- Holds a signal lamp on the outer end of a quadcopter's motor mount, shining outward along the arm.
- Datum: the arm's axis where it meets the mount's end face. The mount is a plastic shell 57 mm wide, its end rounded in plan to about 26 mm radius. A 12 mm hole lies on the axis through its 1.8 mm wall. The shell is open toward the motor, and rain gets into it.
- Lamp board: 25 mm across, 1.6 mm thick, LEDs in front and a socket behind. Two 2.4 mm holes lie 8.5 mm either side of its centre.
- Lens: 28 mm across with a 3 mm rim and a domed front.
- Two 1.4 mm leads arrive through the shell's hole.
- An antenna foot lies above or below, so stay within 26 mm of the axis.
- Rain, sun and rotor vibration; only its own weight to carry.
- 400 a year.

The awkward face is the back, which must fit a shell that is round in plan. I print the piece in PA12 and shape its back as the exact negative of the shell, so the bond runs over a wide saddle. A mould would need that saddle cut into it; printing gives it free.

An 11.7 mm spigot finds the shell's 12 mm hole and centres the housing. A 9 mm way runs through it for the leads and the socket behind the board.

The outside tapers from about 43 mm at the root to 37 mm near the lens. From the front, a 28.3 mm seat 3 mm deep takes the lens rim, flush with the mouth. Behind it a 26 mm pocket takes the board, which two tapping screws hold in 1.7 mm pilot holes.

The pocket leaves 6.4 mm between board and lens for the LEDs and screw heads. The lens is bonded in, which shuts out rain from the front. At the back the 9 mm way opens into the wet shell, and nothing in the part closes it: plug the leads in first, and fill the way round them and the socket with neutral-cure silicone as the board goes in. The finish is orange paint.

The model, in build123d:

```python
"""Lamp housing. The origin is where the arm's axis crosses the motor's, 51.1 mm inboard of the mount's end face; x points outward, z toward the motor."""

from functools import cache
from build123d import *

UP, DOWN = (Align.CENTER, Align.CENTER, Align.MIN), (Align.CENTER, Align.CENTER, Align.MAX)
CUT = Mode.SUBTRACT
SMALL_PILOT = 1.7
EDGE_BREAK = 0.4
SKIRT_D, SKIRT_FROM, SKIRT_TO, SKIRT_CONE_Z, SHELL_WALL, SHELL_FLOOR = 105, 21, 33, 4, 1.8, 3
SHELL_ROWS = [(-27, -33, 50.5, 17), (-6, -52, 51, 28.5), (10, -65, 51.3, 28.7), (33, -65.4, 51.7, 29)]  # z, inboard x, outboard x, half width
LAMP_FROM, LAMP_TO, LAMP_ROOT_D, LAMP_TIP_D, LENS_D, LENS_T, LAMP_BOARD_X, LAMP_BOARD_D, LAMP_HOLE_Y = 39, 71, 44, 35, 28, 3, 60, 25, 8.5


def both_sides(half):
    """An outline from its half at positive second coordinates."""
    return [*half, *[(p[0], -p[1], *p[2:]) for p in reversed(half)]]


def outline(points, plane=Plane.XY):
    """A sketch through (u, v) or (u, v, corner radius)."""
    if sum(a[0] * b[1] - a[1] * b[0] for a, b in zip(points, [*points[1:], points[0]])) < 0:
        points = points[::-1]
    with BuildSketch(plane) as sketch:
        Polygon(*[p[:2] for p in points], align=None)
        for u, v, r in (p for p in points if len(p) > 2):
            fillet(sketch.vertices().sort_by_distance((u, v, 0))[0], r)
    return sketch.sketch


def face_at(origin, normal):
    return Location(Plane(origin, z_dir=normal))


def holes(places, d, depth):
    """Flat-bottomed holes down from each place."""
    with Locations(*places):
        Cylinder(d / 2, depth, align=DOWN, mode=CUT)


def lead_in(places, d, size=EDGE_BREAK):
    with Locations(*places):
        Cone(d / 2, d / 2 + size, size, align=DOWN, mode=CUT)


@cache
def mount_body(wall=0):
    """The orange mount's outside, or with a wall the room in it."""
    lifts = (SHELL_FLOOR / SHELL_WALL, -0.25, -0.35, 1)
    rows = [(z + wall * lift, x0 + wall * (k > 0) * (1.3 if k == 1 else 1) - wall * 0.2 * (k == 0), x1 - wall, half - wall * (1 if k else 0.25)) for k, ((z, x0, x1, half), lift) in enumerate(zip(SHELL_ROWS, lifts))]
    r, lift = SKIRT_D / 2 - wall, 0.5 * wall
    with BuildPart() as body:
        loft([outline(both_sides([(x0, half, 4 - wall), (x1, half, half - 3)]), Plane.XY.offset(z)) for z, x0, x1, half in rows], ruled=True)
        revolve(outline([(0, SKIRT_CONE_Z + 1.2 * wall), (27 - wall, SKIRT_CONE_Z + 1.2 * wall), (r - 0.2, SKIRT_FROM + lift), (r, SKIRT_TO + wall), (0, SKIRT_TO + wall)], Plane.XZ))
    return body.part


LAMP_HOLE = 12

mouth = face_at((LAMP_TO, 0, 0), (1, 0, 0))
with BuildPart() as housing:
    with BuildSketch(Plane.XY):
        Polygon((LAMP_FROM, 0), (LAMP_TO, 0), (LAMP_TO, LAMP_TIP_D / 2 - 1.5), (LAMP_TO - 3, LAMP_TIP_D / 2 + 1), (LAMP_FROM, LAMP_ROOT_D / 2), align=None)
    revolve(axis=Axis.X)
    add(mount_body(), mode=CUT)
    with Locations(face_at((SHELL_ROWS[2][2] - SHELL_WALL, 0, 0), (1, 0, 0))):
        Cylinder(LAMP_HOLE / 2 - 0.15, 5, align=UP)
    holes([mouth], LENS_D + 0.3, LENS_T)
    lead_in([mouth], LENS_D + 0.3)
    holes([mouth], LAMP_BOARD_D + 1, LAMP_TO - LAMP_BOARD_X)
    holes([mouth], 9, 25)
    holes([face_at((LAMP_BOARD_X, s * LAMP_HOLE_Y, 0), (1, 0, 0)) for s in (-1, 1)], SMALL_PILOT, 6)

result = housing.part
```
